We need a holder that keeps a wire loom and a spray hose against the underside of the drone's side beams. Datum is the middle of the beam's underside. The beam is 30 mm wide and its corners are rounded to 2.5 mm, so 25 mm of the underside is flat. The loom is 10 mm in diameter and runs 12 mm inboard; the hose is 12 mm and runs 13 mm outboard. Both touch the beam. At the datum the beam has a 2.8 mm hole through its 2 mm wall for one 3.5 mm tapping screw, whose head is 6.7 mm across.

The lines weigh about a newton each between holders, and shake in flight. They must not be pinched or chafed. Expect crop spray and sun. There are two places on each beam, left and right being mirrored, so 80,000 a year.

One screw and two lines suggest a flat bridge with a U-shaped loop at each end, the beam itself closing the loops. They reach past its rounded edges, which leaves a gap of 2.7 mm beside the loom and 4.5 mm beside the hose, too narrow for the hose or a bound loom to slip out. I mould it in PA6, black and UV-stabilised for the sun, which is tough enough for a 2.4 mm wall that is pulled up by a screw.

The loops are as wide and as deep as their lines, 10 and 12 mm, so the lines are held without being crushed. The part is 10 mm wide and parts at mid-width, with 0.6° of draft each way. The loops therefore open slightly toward both edges, but only by 0.05 mm a side, so a line that leaves at more than 0.6° would rub on a square edge and chafe. I therefore round the loops' inside edges to 1 mm on both faces, which the mould's cores form at their roots. Beside the rounding, 1.3 mm of the wall's face stays flat.

Between the loops 9.2 mm of flat remains, enough for the 6.7 mm screw head. The 3.8 mm screw hole is square to the mould's pull, so it is drilled afterwards, which saves a slide. Turned half round, the same piece puts the loom inboard on the other beam.

The part in CadQuery (millimetres):

```python
"""Cable saddle."""

import math
import cadquery as cq

SADDLE_W = 10
SADDLE_T = 2.4
EDGE_R = 1  # the loops' inside edges, so that they don't chafe a line that leaves at an angle
LOOM_D, LOOM_X, HOSE_X = 10, -12, 13  # under the beam, from its middle
HOSE_D = 12
HOLE_D = 3.8
DRAFT = 0.6


def tan(angle):
    return math.tan(math.radians(angle))


def outline(plane, x, r, middle, top):
    """A U about (x, middle), open to the top, with a short flat at its bottom."""
    return (
        plane.moveTo(x - r, top)
        .lineTo(x - r, middle - 0.1)
        .tangentArcPoint((x - 0.1, middle - r), relative=False)
        .lineTo(x + 0.1, middle - r)
        .tangentArcPoint((x + r, middle - 0.1), relative=False)
        .lineTo(x + r, top)
        .close()
    )


def loop(x, r, middle, top, draft):
    """The outline drawn from the middle of the saddle to its side, narrowing by the draft."""
    inset = SADDLE_W / 2 * tan(draft)
    foot = outline(cq.Workplane("XZ"), x, r, middle, top)
    end = outline(foot.workplane(offset=SADDLE_W / 2), x, r - inset, middle, top - inset)
    return end.loft(ruled=True)


def make_cable_saddle():
    """Holds the loom and the hose against the beam's underside."""
    ways = ((LOOM_X, LOOM_D / 2), (HOSE_X, HOSE_D / 2))
    length, inset = HOSE_X - LOOM_X, SADDLE_W / 2 * tan(DRAFT)

    # one half of the width, mirrored below
    half = (
        cq.Workplane("XZ")
        .moveTo(0, -SADDLE_T / 2)
        .rect(length, SADDLE_T)
        .workplane(offset=SADDLE_W / 2)
        .moveTo(0, -SADDLE_T / 2)
        .rect(length - 2 * inset, SADDLE_T - 2 * inset)
        .loft(ruled=True)
    )
    for x, r in ways:
        half = half.union(loop(x, r + SADDLE_T, -r, 0, DRAFT))
    for x, r in ways:
        half = half.cut(loop(x, r, -r, 1, -DRAFT))

    def inside(edge):
        c = edge.Center()
        return c.y < -SADDLE_W / 2 + 0.1 and any(math.hypot(c.x - x, c.z + r) < r + 1 for x, r in ways)

    half = half.edges().filter(inside).fillet(EDGE_R)
    saddle = half.mirror("XZ", union=True)

    hole = cq.Workplane("XY", origin=(0, 0, -SADDLE_T - 1)).circle(HOLE_D / 2).extrude(SADDLE_T + 2)
    return saddle.cut(hole)


result = make_cable_saddle()
```
